On top of each magazine lift a toothed belt drives the lifting screw. In set-up mode it can run at 3 m/s with the doors open, so it needs a cover to keep hands and sleeves off. Measure from the screw's axis, on the face of the top plate. This plate reaches x = ±90 and y = -26 to 51 mm and has M4 threads at x = ±20, y = 44 mm. The pulleys are 41 mm across, at x = 0 and 127.5 mm, and lie between 16 and 35 mm high. The motor's plate, 6 mm thick, covers x = 48 to 160 and y = ±32 mm. It slides 4 mm either way to tension the belt, and screw ends on it stand up to 8.5 mm high. In front, a magazine clamp rises past with its back at y = -30 mm. Clean strips travel nearby, so nothing may flake. Two per machine, 80 a year.

A hood bent from one sheet covers belt and both pulleys. I take 1.5 mm stainless 304, laser cut and bent; left bare, it has no paint to flake. The corners stay open by about 2 mm, which saves welding.

Inside it is 189.5 mm long, 59 mm wide and 42 mm high, so the top clears the pulleys by 7 mm. In front space is short. The wall's outer face is at y = -27.5 mm, 2.5 mm behind the clamp, and inside there are 5.5 mm to the pulleys. A wall that ends 14 mm above the top plate, clear of the motor's plate and its screw ends, stops a hand but not a finger. ISO 13857 asks for 120 mm between such a slot and the danger, and the pulleys are only 6 mm away. So the wall reaches down to 3 mm above the top plate as far as x = 46 mm, and to 9 mm from there on, over the motor's plate. Both slots are 3 mm high, for which 2 mm is enough. Beside the edge of the motor's plate a gap 2 mm wide remains, or 48 + 4 - 46 = 6 mm with the belt tightened. It is over 15 mm from the belt, where 10 mm is enough. The screws that hold the motor's plate lie under the hood, so the plate is slid toward the lifting screw only with the hood off.

The end by the motor is 30 mm from the motor's axis, so with the belt tightened 30 - 20.5 - 4 = 5.5 mm remain. It stops 9 mm up, and the motor's plate and screw ends slide beneath it.

The back wall turns out into an 18 mm foot with two 4.5 mm holes. Two screws release the hood for a belt change.

The part in build123d (millimetres):

```python
"""Belt guard. A hood over belt and pulleys, with a foot on the top plate.

x and z are measured as in the brief, but y = 0 lies 76 mm in front of the screw's axis.
"""

from itertools import product as every
from build123d import *

X, Y, Z, ORIGIN = Vector(1, 0, 0), Vector(0, 1, 0), Vector(0, 0, 1), (0, 0, 0)
CUT = Mode.SUBTRACT


def pair(half, about=0):
    """The two values that lie half to either side of about."""
    return (about - half, about + half)


def grid(xs, ys, zs):
    """Every point with one of these x, y and z."""
    return list(every(*(v if isinstance(v, (tuple, list)) else (v,) for v in (xs, ys, zs))))


CLEARANCE = {3: 3.4, 4: 4.5, 5: 5.5, 6: 6.6, 8: 9, 10: 11}
SHEET = 1.5
BEND_R = 1.5
BACK_YS = (112, 127)
TOP_PLATE_FRONT = 50
LIFT_CENTRES = 127.5
TENSION_PLATE_T = 6
GUARD_SCREWS = (20, 120)
GUARD_XS, GUARD_BACK, GUARD_H, GUARD_SKIRT = (-32, LIFT_CENTRES + 30), 109, 42, 3
GUARD_STEP_X = 46  # from here on the front wall passes over the motor's plate


def facing(at=ORIGIN, z=Z, x=None):
    """The place at a point, with its z axis and, if it matters, its x axis."""
    return Plane(at, x_dir=x or (Y if abs(z.X) > 0.9 else X), z_dir=z).location


def sketch_of(corners, plane):
    """An outline of corners (u, v) or (u, v, radius)."""
    with BuildSketch(plane) as outline:
        Polygon(*[corner[:2] for corner in corners], align=None)
        for u, v, r in (corner for corner in corners if len(corner) == 3):
            fillet(outline.vertices().sort_by_distance((u, v, 0))[0], r)
    return outline.sketch


def prism(corners, along, limits, mode=Mode.ADD):
    """An outline, extruded along X (u, v = y, z), Y (x, z) or Z (x, y)."""
    plane = Plane.YZ if along == X else Plane.XZ if along == Y else Plane.XY
    extrude(sketch_of(corners, Plane(along * min(limits), plane.x_dir, plane.z_dir)), abs(limits[1] - limits[0]), dir=along, mode=mode)


def folded(path, t, along, limits, r=None):
    """Sheet of thickness t on the left of a path with square bends of inside radius r, or else t, extruded like a prism."""
    r = r or t
    points = [Vector(*p) for p in path]
    lefts = [Z.cross((b - a).normalized()) for a, b in zip(points, points[1:])]
    near, far = [path[0]], [tuple(points[0] + lefts[0] * t)[:2]]
    for point, before, after in zip(points[1:], lefts, lefts[1:]):
        turns_left = before.cross(after).Z > 0
        near.append((point.X, point.Y, r + t if turns_left else r))
        far.append((*tuple(point + (before + after) * t)[:2], r if turns_left else r + t))
    prism([*near, path[-1], tuple(points[-1] + lefts[-1] * t)[:2], *far[::-1]], along, limits)


def rod(d, length, starts=(ORIGIN,), way=Z, mode=Mode.ADD):
    with Locations(*[facing(start, way) for start in starts]):
        Cylinder(d / 2, length, align=(Align.CENTER, Align.CENTER, Align.MIN), mode=mode)


def drill(d, depth, mouths=(ORIGIN,), way=-Z):
    rod(d, depth, mouths, way, CUT)


def clear(m, depth, mouths, way=-Z):
    """Clearance holes for screws of thread m."""
    drill(CLEARANCE[m], depth, mouths, way)


(left, right), corner = GUARD_XS, BEND_R + SHEET
with BuildPart() as guard:
    folded([(TOP_PLATE_FRONT, GUARD_SKIRT), (TOP_PLATE_FRONT, GUARD_H), (GUARD_BACK, GUARD_H), (GUARD_BACK, 0), (BACK_YS[1], 0)], SHEET, X, (left + BEND_R, right - BEND_R))
    folded([(left, corner), (left, GUARD_H), (right, GUARD_H), (right, TENSION_PLATE_T + corner)], SHEET, Y, (TOP_PLATE_FRONT + BEND_R, GUARD_BACK - BEND_R))
    step_z = TENSION_PLATE_T + GUARD_SKIRT
    prism([(GUARD_STEP_X, 0), (right, 0), (right, step_z), (GUARD_STEP_X, step_z)], Y, (TOP_PLATE_FRONT - SHEET, TOP_PLATE_FRONT), CUT)  # room for the motor's plate
    clear(4, SHEET, grid(pair(GUARD_SCREWS[0]), GUARD_SCREWS[1], SHEET))

result = guard.part
```
